Please design the hand grip for the lever of a cable puller. The lever's end is a flat steel bar, 26 mm wide and 6 mm thick, with 3 mm corner radii.

Taking the bar's end as datum, rivets cross it 40 and 105 mm down. Their heads, 11.5 mm across and 1.2 mm high, stand on both flat faces.

A gloved hand pushes with up to 900 N across the bar's edges, centred about 50 mm from the end, and sometimes tugs along it. The grip must not slide off or turn, wet or oily. It has to cover the bar's end and sit comfortably in a whole hand. Sun, frost and grease are to be expected. Quantity: 50,000 a year.

A soft moulded sleeve in TPE can hold by its own stretch, so it needs no glue or screw. The socket is 25.2 × 5.2 mm, 0.8 mm tight on the bar both ways. It snaps over the upper rivet's heads, which then work as barbs against a tug. The mouth flares by 1.5 mm on each side as a lead-in, and laps the upper edge of the lower heads by about 4 mm.

The grip is 108 mm long, for a whole hand. The body is 31 × 15 mm, with nearly 5 mm of rubber on the bar's faces, about 3 mm at its edges and 5 mm over its end. One edge has finger scallops about 3 mm deep, and a raised lip at the mouth stops the hand sliding down. Five shallow waves, 0.4 mm deep, roughen each face.

The mould parts on the middle plane, where the scallops have their full outline. The sides have 2 degrees of draft from there, and a core forms the socket.

The part in CadQuery (millimetres):

```python
"""Grip. Its mouth is at y = 0 and the bar's end at y = 103; HANDLE_L and GRIP_AT are measured from the lever's pivot."""

import math

import cadquery as cq

STRAP_T = 3
HANDLE_W = 26
HANDLE_L = 433
GRIP_AT, GRIP_L, GRIP_W, GRIP_T, GRIP_EDGE, GRIP_DRAFT = 330, 108, 31, 15, 2.5, 2
GRIP_CAP, GRIP_STEP, GRIP_LIP, GRIP_LIP_H = 6, 0.4, 1.2, 3
GRIP_TIGHT, GRIP_MOUTH = 0.8, 1.5  # on the whole bar, which is two 3 mm straps riveted together; with a lead-in
SCALLOP_CRESTS, SCALLOP_H = (27, 48, 70), 3
WAVES, WAVE_FIRST, WAVE_PITCH, WAVE_DEPTH = 5, 30, 14, 0.4
WAVE_UPPER, WAVE_TIP, WAVE_LOWER = [(-8, 0), (-3, 3.5), (3, 4), (7.5, 8)], (9, 8.6), [(9.6, 7), (4.5, 1.5), (-2, 0.5), (-7, -1)]


def outline(corners):
    """The closed wire through corners (x, y, radius)."""
    points = [cq.Vector(x, y) for x, y, _ in corners]
    sketch = cq.Workplane("XY")
    for i, (x, y, radius) in enumerate(corners):
        corner = points[i]
        back = (points[i - 1] - corner).normalized()
        ahead = (points[(i + 1) % len(points)] - corner).normalized()
        half = back.getAngle(ahead) / 2
        start = corner + back * (radius / math.tan(half))
        middle = corner + (back + ahead).normalized() * (radius / math.sin(half) - radius)
        end = corner + ahead * (radius / math.tan(half))
        sketch = sketch.moveTo(start.x, start.y) if i == 0 else sketch.lineTo(start.x, start.y)
        sketch = sketch.threePointArc((middle.x, middle.y), (end.x, end.y))
    return sketch.close()


def pad(sketch, thickness, taper, edge):
    """A slab with draft from its middle plane and rounded edges."""
    slab = sketch.extrude(thickness / 2, taper=taper).faces(">Z").edges().fillet(edge)
    return slab.mirror("XY", union=True)


def grip_body():
    side, top, lip = GRIP_W / 2, GRIP_L - GRIP_CAP, GRIP_W / 2 + GRIP_LIP
    crests = [(side + SCALLOP_H, y, 4) for y in SCALLOP_CRESTS] + [(side + SCALLOP_H + 1.5, top, 3.2)]
    hollows = [(side, SCALLOP_CRESTS[0] - 10, 22)] + [(side - 1, (a[1] + b[1]) / 2, 14) for a, b in zip(crests, crests[1:])]
    scallops = [corner for pair in zip(hollows, crests) for corner in pair]
    body = pad(outline([(-side, 0.2, 2.8), (side, 0.2, 2.8), *scallops, (-side, top + 1, 3)]), GRIP_T, GRIP_DRAFT, GRIP_EDGE)
    body = body.union(pad(outline([(-lip, 0, 1.4), (lip, 0, 1.4), (lip, GRIP_LIP_H, 1.4), (-lip, GRIP_LIP_H, 1.4)]), GRIP_T + 2 * GRIP_LIP, GRIP_DRAFT, 1))
    cap = side - GRIP_STEP
    body = body.union(pad(outline([(-cap, top - 8, 3), (cap - 1, top - 8, 3), (cap - 1, GRIP_L, 3), (-cap, GRIP_L, 3)]), GRIP_T - 2 * GRIP_STEP, GRIP_DRAFT, 2))
    wave = (
        cq.Workplane("XY")
        .moveTo(*WAVE_UPPER[0])
        .spline(WAVE_UPPER[1:], includeCurrent=True)
        .threePointArc(WAVE_TIP, WAVE_LOWER[0])
        .spline(WAVE_LOWER[1:], includeCurrent=True)
        .close()
        .extrude(WAVE_DEPTH, both=True)
    )
    for z in (GRIP_T / 2, -GRIP_T / 2):
        for k in range(WAVES):
            body = body.cut(wave.translate((0, WAVE_FIRST + k * WAVE_PITCH, z)))
    return body


def grip_socket():
    socket = cq.Workplane("XY").box(HANDLE_W - GRIP_TIGHT, HANDLE_L - GRIP_AT, 2 * STRAP_T - GRIP_TIGHT, centered=(True, False, True))
    mouth = (
        cq.Workplane("ZX")
        .rect(2 * STRAP_T - GRIP_TIGHT + 2 * GRIP_MOUTH, HANDLE_W - GRIP_TIGHT + 2 * GRIP_MOUTH)
        .extrude(2 * GRIP_MOUTH, taper=30)
    )
    return socket.union(mouth)


result = grip_body().cut(grip_socket())
```
